Under a cleaning robot, a floating head carries the brush roller. It needs a removable underside that keeps the roller in, carries the rubber scraper and slides over sills.

Datum: the roller's axis, y rearward, z up; x runs along it.

- Roller: from x −84 to 70. Its blades, radius 19, run from x −81.5 to 67.5; its ends stay within radius 11.5. In use the head tips 5.2° down at the rear, so the floor lies at z −18.3 under the axis, −21 at y −30 and −16.7 at the scraper.
- Frame: x −88 to 71, y ±22.5, flat foot at z −12.5. Ledges at x −64 and 46, front and rear, are 12 wide, stand 1 mm out and have their tops at z −3. Two pivot webs run forward from the frame to y −44, from z −5 up; at their foot they take up x 39.2 to 42.4 and −42.4 to −39.2.
- At x −88 to −85.6 a 14 mm square bearing cap sits in a slot that is open downward and 14.8 wide at the foot; hold it up.
- Scraper: a strip 150 × 3.2 × 1.2 at y 17, reaching z −16.6.
- Opening in the robot's floor: x ±88.6, y −34 to 29.6.

Sill edges meet the head from the front, with their tops at z −9 or lower. Owners take the guard off weekly, without tools. 50,000 a year.

It comes off weekly without tools, so it snaps on. I mould it in ABS with four hooks, 6.6 mm wide, over the frame's ledges. At 7.6 mm the front one at x 46 would run 0.04 mm into the pivot web beside it; 6.6 mm leaves 0.46 mm there. Each overlaps its ledge by 0.6 mm. With 1.6 mm of thickness at 9.5 mm of height, that would strain the root by 1.5 × 1.6 × 0.6 / 9.5² = 1.6 %. ABS stands about 1.8 % once, but only some 1.1 % week after week, so such hooks would crack in time. Mine are 1.1 mm thick, which gives 1.5 × 1.1 × 0.6 / 9.5² = 1.1 %. The nose stiffens the roots of the front ones, so those are hooked in first and only the rear ones bend; that takes a short rib under the bearing cap, as said below.

The front hooks catch squarely, because sills push there. The rear ones are ramped at 45°, so that a pull at the rear frees the guard. A ramp at 60° to the pull would lock once friction reaches 1 / tan 60° = 0.58, and ABS on ABS has about 0.6; at 45° it locks only at 1. A hook of 6.6 × 1.1 mm presses with 6.6 × 1.1² × 2200 × 0.011 / (6 × 9.5) = 3.4 N, and comes off at 3.4 × (0.6 + 1) / (1 − 0.6) = 14 N.

The plate is 2 mm thick, with one window 30.4 mm wide for the roller and no bars across it. Its front edge rises from z −14.5 to −9.5 as a nose, so most sill edges meet a slope and lift the head. The highest strike its blunt tip, which reaches −8.5; that has to be tested.

A 1.1 mm deep groove holds the scraper. A small rib ends 0.1 mm under the bearing cap and keeps it in its slot. Its front end stops at y −4, so that the guard can swing on and off about its front hooks. At y −6.8 that end would lie 16.1 mm behind their catch and its top 4.1 mm below, so it would leave the slot only at 20°, and by then have moved 16.1 × (1 − cos 20°) + 4.1 × sin 20° = 2.4 mm forward; it would have 0.6 mm, and some 0.4 mm more from the hooks' play. From y −4 it leaves at 17°, after 2.0 mm, and has 3.4 mm. Windows under the hooks let the mould's steel through, so it needs no slides.

The model, in OpenSCAD:

```openscad
// Roller guard.
// A skid whose nose rides up sills. The front hooks catch squarely; the rear
// ones are ramped at 45 degrees, so it pulls off by hand at the rear.

$fn = 96;
eps = 0.01;

DRAFT = 0.6;       // hidden faces
SHOW_DRAFT = 1.0;  // faces that show
GLUE = 0.1;        // thickness of a glue line
SIDES = [1, -1];   // plus and minus side of an axis
ROLLER_X = [-84, 70];
FRAME_X = [-88, 71];
FRAME_R = 22.5;
FRAME_FOOT = -12.5;
FRAME_SPLIT = -5;
SCRAPER = [150, 3.2, 1.2];
SCRAPER_Y = 17;
SCRAPER_DROP = 2.1;
HOOKS_X = [-64, 46];
HOOK_W = 6.6;
HOOK_RAMP = 0.6;
GUARD_NOSE_Z = FRAME_FOOT + 4;

left = FRAME_X[0];
right = FRAME_X[1];
low = FRAME_FOOT - 2;
catch = FRAME_SPLIT + 2.05;
stand = FRAME_R + 1.2;
edge = stand + 1.8;

function lean(height, draft = DRAFT) = abs(height) * tan(draft);

// Box between two corners, with its upright edges rounded by r
module slab(x0, x1, y0, y1, z0, z1, r = 0) {
    translate([x0, y0, z0])
        linear_extrude(z1 - z0)
            offset(r = r) offset(delta = -r)
                square([x1 - x0, y1 - y0]);
}

// Drafted rib (x0, x1, y0, y1 at the tip)
module rib(x0, x1, y0, y1, root, tip, draft = DRAFT) {
    g = lean(tip - root, draft);
    w = x1 - x0;
    l = y1 - y0;
    translate([(x0 + x1) / 2, (y0 + y1) / 2, root])
        linear_extrude(tip - root, scale = [w / (w + 2 * g), l / (l + 2 * g)])
            square([w + 2 * g, l + 2 * g], center = true);
}

// Extrudes a profile of [y, z] points along the whole guard
module along(points) {
    translate([left, 0, 0])
        rotate([90, 0, 90])
            linear_extrude(right - left)
                polygon(points);
}

module skid() {
    nose = [-edge - 5, GUARD_NOSE_Z];
    heel = [-edge + 5, low];
    along([
        [-edge + 1.6, FRAME_FOOT],
        [nose[0] + 2, nose[1]],
        nose,
        [nose[0] + 0.1, nose[1] - 1],
        [-edge + 1, FRAME_FOOT - 1.2],
        heel,
        [edge - 2, low],
        [edge, low + 1],
        [edge, FRAME_FOOT]
    ]);
}

module scraper_slot() {
    x = (ROLLER_X[0] + ROLLER_X[1]) / 2;
    y = SCRAPER_Y + SCRAPER[2] / 2;
    w = SCRAPER[0] + 0.6;
    t = SCRAPER[2] + 2 * GLUE;
    slab(x - w / 2, x + w / 2, y - t / 2, y + t / 2,
         low - eps, low - SCRAPER_DROP + SCRAPER[1]);
}

module hook_windows() {
    for (x = HOOKS_X, s = SIDES)
        translate([x, s * (stand - 1.1), 0])
            slab(-4, 4, -1.1, 1.1, low - eps, FRAME_FOOT + eps);
}

module hooks() {
    hook = [
        [stand, FRAME_FOOT],
        [stand, FRAME_FOOT - eps],
        [stand + 1.1, FRAME_FOOT - eps],
        [stand + 1.1, FRAME_FOOT],
        [stand + 0.9, catch + 3.2],
        [stand + 0.4, catch + 3.2],
        [stand - 0.8, catch + 1.1]
    ];
    ramped = [[stand - 0.8, catch + HOOK_RAMP], [stand - 0.1, catch - 0.1]];
    square_barb = [[stand - 0.8, catch], [stand - 0.1, catch]];
    half = HOOK_W / 2 - lean(FRAME_FOOT, SHOW_DRAFT);

    intersection() {
        union() {
            for (s = SIDES)
                along([for (p = concat(hook, s > 0 ? ramped : square_barb)) [s * p[0], p[1]]]);
        }
        union() {
            for (x = HOOKS_X)
                rib(x - half, x + half, -30, 30, FRAME_FOOT - eps, 0, SHOW_DRAFT);
        }
    }
}

module roller_guard() {
    difference() {
        skid();
        scraper_slot();
        slab(ROLLER_X[0] + 1, ROLLER_X[1] - 1.4, -15.2, 15.2,
             low - eps, FRAME_FOOT + eps, 0.5);
        hook_windows();
    }
    hooks();
    // keeps the bearing cap up; short in front, so that the guard swings about its front hooks
    rib(left + 0.2, left + 1.6, -4, 6.8, FRAME_FOOT - eps, -7.1);
}

roller_guard();
```
